Two blades side by side carry 630 A, and 25 kA for 1 s, across each pole of a 12 kV switch in dry gas; this is the one that takes the thread of the M6 clamping screw, 68 mm from the pivot. Measured from the pivot, the pair grips contacts 8 mm thick: at its tail always a sector from 32 to 58 mm, and at its tip a fixed contact that begins at 104 mm or an earthing finger that begins at 111 mm, onto whose edges it slides as it turns. A slot 30.4 mm wide in the resin rotor holds it at the pivot, insulation stands 139 mm away, a spring presses the pair together with 120 N, and 2,520 are needed a year.

Straight flat copper does everything asked here, so the blade is a length of bar, 30 x 5 mm, sawn to 184 mm. It needs no bend and no tool of its own.

It reaches from 53 mm behind the pivot to 131 mm in front. That laps the fixed contact by 27 mm and the earthing finger by 20 mm on the centre line, and stays clear of the insulation.

The bar has 2 mm round edges, so that the blade rides up onto the contacts instead of catching on them. Silver plating keeps the sliding joints good under light pressure.

The M6 thread is cut in the blade itself, so the screw needs no nut on this side. Beside it about 117 mm² of copper remain: 315 / 117 = 2.7 A/mm² in service, and 12,500 / 117 = 107 A/mm² in a fault, if the two blades share evenly.

The model, in build123d:

```python
"""Front blade."""

from functools import cache
from build123d import *

BLADE_TIP = 132
BLADE_TAIL = 55
BLADE_W = 30
BLADE_T = 5
BLADE_SCREW_R = 68
WAYS = {"X": (1, 0, 0), "Y": (0, 1, 0), "Z": (0, 0, 1)}
CUT = Mode.SUBTRACT


def across(axis, at):
    """The sketch plane square to an axis. Its coordinates are y, z for X; x, z for Y; x, y for Z."""
    return {"X": Plane.YZ.offset(at), "Y": Plane.XZ.offset(-at), "Z": Plane.XY.offset(at)}[axis]


def circles(places, d):
    with BuildSketch() as sketch:
        with Locations(*places):
            Circle(d / 2)
    return sketch.sketch


def windows(places, width, height, radius=0):
    with BuildSketch() as sketch:
        with Locations(*places):
            RectangleRounded(width, height, radius) if radius else Rectangle(width, height)
    return sketch.sketch


def pull(sketch, axis, start, end, mode=Mode.ADD):
    """Extrudes a sketch along an axis."""
    extrude(across(axis, start) * sketch, amount=end - start, dir=WAYS[axis], mode=mode)


def drill(axis, d, start, end, places=((0, 0),)):
    pull(circles(places, d), axis, start, end, CUT)


def blade_blank(hole):
    """Round-edged bar, so that the blades ride onto the contacts."""
    pull(windows([(0, 0)], BLADE_T, BLADE_W, 2), "X", -BLADE_TAIL + 2, BLADE_TIP - 1)
    drill("Y", hole, -BLADE_T, BLADE_T, [(BLADE_SCREW_R, 0)])


@cache
def make_front_blade():
    with BuildPart() as part:
        blade_blank(6)
    return part.part


result = make_front_blade()
```
